- It lies between a robot's cast upper arm and a cast side cover, and keeps coolant mist and dust from the drive inside. Two per robot, 800 a year.
- Datum: the shoulder joint, with x forward and z up the arm. The joint's outline is R50 about (−19.6, 153) below and R51 about (0, 335) above. A hollow R480 joins them in front, and a round R1000 behind.
- Six M4 screws, each 4 mm inside that outline: (16.1, 379.2), (37.6, 293), (25.7, 201), (−23.6, 107.2), (−64.2, 201), (−52, 312).
- The cover's wall is 4 mm thick. The faces are milled and close to 0.8 mm.
- Some grease inside; 5 to 40 °C; the arm swings, but the joint itself doesn't move.

With screws only 4 mm from the edge, the holes decide the shape. A plain band from 0.3 to 4.5 mm inside the outline covers all but the outermost 0.3 of the cover's 4 mm wall, but a 4.5 mm hole reaches 6.25 mm in and would cut it open. So each hole gets a land of 4.5 mm radius, which leaves 2.25 mm of rubber on the inside. The land is trimmed to the band's outer edge, where 1.45 mm remains.

NBR suits the grease and the coolant. A sheet of 1 mm closes to 0.8, which the cast cover can press evenly. Foam would also seal, but it would need distance pieces to set the gap.

The outline has no straight side, and front and back differ. A laser follows it from the drawing, and the flat ring can be turned over for the other side of the arm. That keeps it to one stock item.

The part in build123d (millimetres):

```python
"""Arm gasket, lying flat. The origin is the shoulder joint (J2), x is forward, and y here is the brief's z, up the arm."""

import math
from build123d import *

ARM = 335  # J2 to J3
WALL = 4.5  # of the links
GASKET = 1
FOAM = 1.5
DISTANCE_RING = {3: (3.2, 5), 4: (4.3, 6)}  # bore and outside
METRIC = {2.5: (0.45, 2.05, 2.9, 4.5, 2), 3: (0.5, 2.5, 3.4, 5.5, 2.5), 4: (0.7, 3.3, 4.5, 7, 3), 5: (0.8, 4.2, 5.5, 8.5, 4),
          6: (1, 5, 6.6, 10, 5), 8: (1.25, 6.8, 9, 13, 6)}
PITCH, TAP_DRILL, CLEARANCE, HEAD, KEY = ({d: row[k] for d, row in METRIC.items()} for k in range(5))


def polar(r, angle, centre=(0, 0)):
    return centre[0] + r * math.cos(math.radians(angle)), centre[1] + r * math.sin(math.radians(angle))


J3_AT = (0, ARM)
BARREL_R = 62
CHEEK_R, BELLY_R, BELLY_Z = 51, 50, 153
ARM_FRONT_R = 480
ARM_BACK_R = 1000


def outline(circles):
    """The face inside circles (a, b, r) and their common tangents, anticlockwise. A negative r is hollow, 0 a sharp corner."""
    if len(circles) == 1:
        return Face(Wire.make_circle(circles[0][2], Plane((*circles[0][:2], 0))))
    pairs, headings, edges = list(zip(circles, circles[1:] + circles[:1])), [], []
    for (a0, b0, r0), (a1, b1, r1) in pairs:
        lean = (r0 - r1) / math.hypot(a1 - a0, b1 - b0)
        headings.append(math.atan2(b1 - b0, a1 - a0) + math.asin(math.copysign(1, lean) if abs(lean) > 1 - 1e-9 else lean))
    on = lambda c, t: Vector(c[0] + c[2] * math.sin(t), c[1] - c[2] * math.cos(t))
    for k, (this, following) in enumerate(pairs):
        t0, t1 = headings[k - 1], headings[k]
        if this[2]:
            turn = (t1 - t0) % math.tau if this[2] > 0 else -((t0 - t1) % math.tau)
            edges.append(Edge.make_three_point_arc(on(this, t0), on(this, t0 + turn / 2), on(this, t1)))
        if (on(this, t1) - on(following, t1)).length > 1e-4:
            edges.append(Edge.make_line(on(this, t1), on(following, t1)))
    return Face(Wire(edges))


def touching(first, second, r):
    """The arc of radius r that runs on from one circle of an outline to the next."""
    (a0, b0, r0), (a1, b1, r1) = first, second
    apart, near, far = math.hypot(a1 - a0, b1 - b0), abs(r - r0), abs(r - r1)
    swing = math.degrees(math.acos((apart**2 + near**2 - far**2) / (2 * apart * near)))
    return *polar(near, math.degrees(math.atan2(b1 - b0, a1 - a0)) + math.copysign(swing, r), first), r


def inset(circles, by):
    return [(a, b, r - by) for a, b, r in circles]


BARREL, CHEEK = (0, 0, BARREL_R), (*J3_AT, CHEEK_R)
ARM_FRONT = touching(BARREL, CHEEK, -ARM_FRONT_R)
BELLY = (ARM_FRONT[0] - math.sqrt((ARM_FRONT_R + BELLY_R) ** 2 - (ARM_FRONT[1] - BELLY_Z) ** 2), BELLY_Z, BELLY_R)
ARM_BACK = touching(CHEEK, BELLY, ARM_BACK_R)
BEAN = [BELLY, ARM_FRONT, CHEEK, ARM_BACK]  # side view of the wide part and its covers


def on_arc(arc, z):
    """Where a cover screw stands, 4 inside the arm's front or back."""
    return arc[0] - math.sqrt((arc[2] - 4) ** 2 - (z - arc[1]) ** 2), z


ARM_SCREWS = [polar(CHEEK_R - 4, 70, J3_AT), on_arc(ARM_FRONT, 293), on_arc(ARM_FRONT, 201), polar(BELLY_R - 4, 265, BELLY),
              on_arc(ARM_BACK, 201), on_arc(ARM_BACK, 312)]
outer = inset(BEAN, 0.3)
inner = inset(BEAN, WALL)
screws = ARM_SCREWS
d = 4
land = 4.5
foam = False

with BuildPart() as ring:
    with BuildSketch():
        add(outline(outer))
        add(outline(inner), mode=Mode.SUBTRACT)
        with Locations(*screws):
            Circle(land)
        add(outline(outer), mode=Mode.INTERSECT)
        with Locations(*screws):
            Circle((DISTANCE_RING[d][1] if foam else CLEARANCE[d]) / 2, mode=Mode.SUBTRACT)
    extrude(amount=FOAM if foam else GASKET)

result = ring.part
```
